The welded floor stand of a palletizing robot needs 2,700 cross members a year, nine per stand, each filling a gap of 650 mm between two parallel steel faces. Eight join the legs, which are 120 mm square tubes with 10 mm corners, in an upper and a lower ring with centres 633 mm apart; the upper ring also touches the top plate, and the ninth member lies between two floor beams 100 mm high. When the arm hits its end stop, each side of the stand is racked by 30 kN along the member, shared by two legs, and the stand is painted after welding and stands in dusty halls.

Racking sets the section. Each leg takes 15 kN, so a member's end sees about 15 × 0.633 / 2 = 4.7 kN m. A square tube of 80 x 80 x 5 has a section modulus near 33,000 mm³, which gives about 140 MPa against S235's 235.

At 80 mm wide it fits on the leg's flat of 100, and between the top and bottom of the 100 mm floor beam. One section and one length serve all nine places, so the saw cuts a single part: 650 mm, square at both ends.

Welding all round closes the tube. A 7 mm hole halfway along one side lets the hot air out, so that it doesn't blow through the last bit of weld.

The model, in FreeCAD:

```python
"""Rail."""

import FreeCAD as App
import Part
from FreeCAD import Vector

LEFT = Vector(0, 1, 0)
STAND_WIDTH = 890
LEG = 120
RAIL = 80
RAIL_WALL = 5
TUBE_CORNER = 10
RAIL_LENGTH = STAND_WIDTH - 2 * LEG


def rounded_bar(width, height, corner, length):
    """A bar along z, centred on the axis, with its long edges rounded."""
    bar = Part.makeBox(width, height, length, Vector(-width / 2, -height / 2, 0))
    long_edges = [e for e in bar.Edges if abs(e.CenterOfMass.z - length / 2) < 0.001]
    return bar.makeFillet(corner, long_edges)


def box_tube(width, height, wall, length):
    outer = rounded_bar(width, height, TUBE_CORNER, length)
    inner = rounded_bar(width - 2 * wall, height - 2 * wall, TUBE_CORNER - wall, length)
    return outer.cut(inner)


width = RAIL
height = RAIL
wall = RAIL_WALL
length = RAIL_LENGTH

tube = box_tube(width, height, wall, length)
vent = Part.makeCylinder(7 / 2, wall + 2, Vector(0, -height / 2 - 1, length / 2), LEFT)  # welding vent

result = tube.cut(vent)
Part.show(result)
```
